This panel closes the front and both front sides of a driverless forklift, 120 a year. From the floor under the front axle: M6 threads wait in the bulkhead's side edges, 227.5 mm behind the axle at heights 110, 420 and 720, and in two cheeks' front edges, 146 mm ahead, ±357.5 mm across, at 450 and 758. Welding scatters them horizontally by up to 3 mm. The 370 mm wheels turn at height 185, their outer faces ±500 mm across. The mast needs the front open below 330 mm, and above 450 within ±330. Two 60 mm cylinders, their ports 40 mm down, go in at ±329 mm, height 680. The sides carry 22 mm controls: a stop button on each, an isolator and a key on the left. Two lamps, 24 × 100 mm with screws 80 apart, look out diagonally. A deck at 786 mm covers it.

I fold the whole front from one 4 mm S235 sheet, so no seam shows and both sides stay in line. Four 45° bends make two corner faces. Each keeps about 35 mm of flat, enough for a 24 mm lamp, and gives it its diagonal view.

The wheel arch has a 205 mm radius about the axle, 20 mm off the tyre. Its cut runs on across the front up to 390 mm, which frees the mast's foot. Above 450 mm the middle is open too, so a 60 mm strip joins the two sides. Cut-outs of 76 × 100 mm about the cylinders' axes widen this opening, with 8 mm free on the outer side and 10 mm under the ports.

All frame screws pass through level long holes with 6 mm of travel, which covers the ±3 mm of weld scatter. The controls sit in 22.3 mm holes. Laser cutting and a press brake need no tools of their own. The edges are brushed, as hands meet them, before powder coating.

CAD program (FreeCAD, mm):

```python
"""Nose. Both wings and the front, with the wheel arches."""

import math
import FreeCAD as App
import Part
from FreeCAD import Vector

SIDES = (-1, 1)  # right, left
EDGE_BREAK = 0.3  # on cut edges that a hand meets; brushed by hand
CLEAR = {3: 3.4, 4: 4.5, 5: 5.5, 6: 6.6, 8: 9, 10: 11, 12: 13.5, 16: 17.5, 20: 22}
SLOT_TRAVEL = 6  # of the shell's long screw holes, which take up the scatter of welding and bending
HALF_WIDTH = 500
FLOOR_GAP = 45
DECK_Z = 786  # underside of the decks
PANEL_T, PANEL_R = 4, 5  # sheet and inner bend radius
NOSE_X, NOSE_CHAMFER = 150, 30
RECESS_Y = 330
RECESS_Z = 450
WING_X = -245  # rear edge of the wings
AXLE_Z, ARCH_R = 185, 205
NOSE_PATH = [(WING_X, -HALF_WIDTH), (NOSE_X - NOSE_CHAMFER, -HALF_WIDTH), (NOSE_X, NOSE_CHAMFER - HALF_WIDTH)]
BUTTON_HOLE = 22.3
WING_STOP = (-5, 505)
ISOLATOR_SPOT = (-80, 495)
RELEASE_SPOT = (55, 540)
MARKER_Z = 685
MARKER_PITCH = 80
WING_SCREW_Z, NOSE_SCREW_Z = (110, 420, 720), (450, 758)
BULKHEAD_X, BULKHEAD_T = -235, 15
CHEEK_Y, CHEEK_T = 370, 25  # outer face
BAY_Y = CHEEK_Y - CHEEK_T
TILT_Z = 680
TILT_EYE_W = 30
TILT_Y = BAY_Y - 1 - TILT_EYE_W / 2
TILT_WINDOW = (76, 100)
X, Y, Z = Vector(1, 0, 0), Vector(0, 1, 0), Vector(0, 0, 1)


def both(half):
    """An outline from its half on one side of the x axis."""
    return [*half, *[(x, -y) for x, y in reversed(half)]]


def drill(points, way, d, depth):
    """Holes that start at the points and go that way."""
    return [Part.makeCylinder(d / 2, depth, p, way) for p in points]


def line(a, b):
    return Part.LineSegment(a, b).toShape()


def slots(points, way, along, d, depth):
    """Long holes that start at the points and go that way."""
    side, tip = way.cross(along) * (d / 2), along * (d / 2)
    long_holes = []
    for p in points:
        a, b = p - along * (SLOT_TRAVEL / 2), p + along * (SLOT_TRAVEL / 2)
        outline = Part.Wire([
            Part.Arc(b - side, b + tip, b + side).toShape(),
            line(b + side, a + side),
            Part.Arc(a + side, a - tip, a - side).toShape(),
            line(a - side, b - side),
        ])
        long_holes.append(Part.Face(outline).extrude(way * depth))
    return long_holes


def rounded(points, r):
    """The edges of an open line through the points, with round corners."""
    edges, start = [], points[0]
    for a, b, c in zip(points, points[1:], points[2:]):
        u, v = (a - b).normalize(), (c - b).normalize()
        half = u.getAngle(v) / 2
        first, last = b + u * (r / math.tan(half)), b + v * (r / math.tan(half))
        middle = b + (u + v).normalize() * (r / math.sin(half) - r)
        edges += [line(start, first), Part.Arc(first, middle, last).toShape()]
        start = last
    return edges + [line(start, points[-1])]


def band(points, t, r):
    """The section of a bent sheet: points are the corners of its outer face, and it bends to the left."""
    lefts = [Z.cross(b - a).normalize() for a, b in zip(points, points[1:])]
    inner = [p + (m + n) * (t / (1 + m.dot(n))) for p, m, n in zip(points, lefts[:1] + lefts, lefts + lefts[-1:])]
    edges = rounded(points, r + t) + [line(points[-1], inner[-1])]
    edges += rounded(inner[::-1], r) + [line(inner[0], points[0])]
    return Part.Face(Part.Wire(edges))


def window(y, z, width, height):
    """A cutter for a round-cornered opening in the front, centred there."""
    box = Part.makeBox(PANEL_T, width, height, Vector(NOSE_X - PANEL_T, y - width / 2, z - height / 2))
    return box.makeFillet(15, [e for e in box.Edges if e.BoundBox.XLength > PANEL_T / 2])


def break_edges(sheet, t, size):
    """Chamfers the sheet at hand where its two skins meet its cut faces, but not at round holes; a size of 0 leaves it as cut."""
    if not size:
        return sheet
    borders = []
    for face in sheet.Faces:
        is_cut = any(abs(e.Length - t) < 0.01 for e in face.Edges) and face.Area < t * face.OuterWire.Length / 2
        if not is_cut:
            borders += [e for e in face.Edges if len(e.Vertexes) > 1]
    return sheet.makeChamfer(size, [e for e in borders if sum(e.isSame(other) for other in borders) == 1])


MARKERS = [Vector(NOSE_X - NOSE_CHAMFER / 2, s * (HALF_WIDTH - NOSE_CHAMFER / 2), MARKER_Z) for s in SIDES]

nose = band([Vector(x, y, FLOOR_GAP) for x, y in both(NOSE_PATH)], PANEL_T, PANEL_R).extrude(Z * (DECK_Z - FLOOR_GAP))

arch = Part.makeBox(2 * NOSE_X + ARCH_R, 2 * HALF_WIDTH, AXLE_Z + ARCH_R, Vector(-ARCH_R, -HALF_WIDTH, 0))
arch_corner = Vector(-ARCH_R, 0, AXLE_Z + ARCH_R)
arch = arch.makeFillet(ARCH_R, [e for e in arch.Edges if e.CenterOfMass.distanceToPoint(arch_corner) < 0.01])
nose = nose.cut(arch)

openings = [window(s * TILT_Y, TILT_Z, *TILT_WINDOW) for s in SIDES]  # for the tilt rods
openings.append(window(0, DECK_Z, 2 * RECESS_Y, 2 * (DECK_Z - RECESS_Z)))  # behind the mast
nose = nose.cut(openings).removeSplitter()
nose = break_edges(nose, PANEL_T, EDGE_BREAK)

holes = []
for s, marker in zip(SIDES, MARKERS):
    holes += drill([Vector(WING_STOP[0], s * HALF_WIDTH, WING_STOP[1])], Y * -s, BUTTON_HOLE, PANEL_T)
    holes += slots([Vector(BULKHEAD_X + BULKHEAD_T / 2, s * HALF_WIDTH, z) for z in WING_SCREW_Z], Y * -s, X, CLEAR[6], PANEL_T)
    holes += slots([Vector(NOSE_X, s * (CHEEK_Y - CHEEK_T / 2), z) for z in NOSE_SCREW_Z], X * -1, Y, CLEAR[6], PANEL_T)
    holes += drill([marker + Z * (k * MARKER_PITCH / 2) for k in SIDES], Vector(-1, -s, 0), 4, PANEL_T)
    holes += drill([marker], Vector(-1, -s, 0), 8, PANEL_T)
holes += drill([Vector(x, HALF_WIDTH, z) for x, z in (ISOLATOR_SPOT, RELEASE_SPOT)], Y * -1, BUTTON_HOLE, PANEL_T)

result = nose.cut(holes)
Part.show(result)
```
